Background: in a 24 V motor, enamelled wire lies in 27 slots of a stamped iron pack. Something must keep it off the iron.
- Slot section: a round bottom of 1.25 mm radius, centred 28 mm from the axis, then straight sides that open to 5.2 mm at radius 39.6 mm.
- The pack is 26 mm long. A 1.2 mm plastic insulator with the same slots lies on each end, and the joints between must be covered too.
- Wire enters from the outer side, and every bit of slot width is wanted for copper.
- After winding, a 0.5 mm plastic wedge goes into each slot at radius 39.6 mm, between the wire and the tooth shoes.
- The winding reaches 125 °C and is varnished afterwards.
- 40,500 a year.

PET film insulates well at small thickness and is good for 130 °C, just above the winding's 125 °C. I choose 0.2 mm. Two walls then take 0.4 mm of a slot that is only 2.5 mm wide at its bottom, so thicker film would cost copper where room is shortest.

The liner is one U that follows the round bottom and both sides up to radius 39.6 mm. Its outer side stays open for the wire, and the wedge covers it afterwards. It is 28.4 mm long, the pack plus both insulators, so it bridges the joints where wire could touch an iron edge.

The blank is a plain rectangle, cut flat and formed hot over a blade. It needs no clips or folds: formed a little wider than the slot, it springs against the sides while the wire goes in, and the varnish then fixes it. A slip of more than 1.2 mm would bare an iron edge, so both ends must be checked flush with the insulators before varnishing.

The part in CadQuery (millimetres):

```python
"""Slot liner."""

from math import cos, radians, sin, tan
import cadquery as cq

TEETH = 27
SHEET_T = 0.5
SHEETS = 52
TOOTH_W = 4
SLOT_ROOT_X = 28  # centre of the slot's round bottom
SLOT_TOP_X = 39.6  # where the tooth shoes begin
STACK_L = SHEETS * SHEET_T
TOOTH_PITCH = 360 / TEETH
HALF_PITCH = radians(TOOTH_PITCH / 2)
SLOT_ROOT_R = SLOT_ROOT_X * sin(HALF_PITCH) - TOOTH_W / 2
INSULATOR_T = 1.2
LINER_T = 0.2
LINER_L = STACK_L + 2 * INSULATOR_T


def slot_half_width(x):
    return x * tan(HALF_PITCH) - TOOTH_W / 2 / cos(HALF_PITCH)


def slot_sketch(inset=0, top=SLOT_TOP_X):
    """One winding slot along +x, from its round bottom up to top."""
    r, half = SLOT_ROOT_R - inset, slot_half_width(top) - inset / cos(HALF_PITCH)
    x, y = SLOT_ROOT_X - r * sin(HALF_PITCH), r * cos(HALF_PITCH)
    return (
        cq.Workplane("XY")
        .moveTo(x, y)
        .lineTo(top, half)
        .lineTo(top, -half)
        .lineTo(x, -y)
        .threePointArc((SLOT_ROOT_X - r, 0), (x, y))
        .close()
    )


liner = (
    slot_sketch()
    .extrude(LINER_L / 2, both=True)
    .cut(slot_sketch(LINER_T).extrude(LINER_L / 2, both=True))
)

result = liner
```
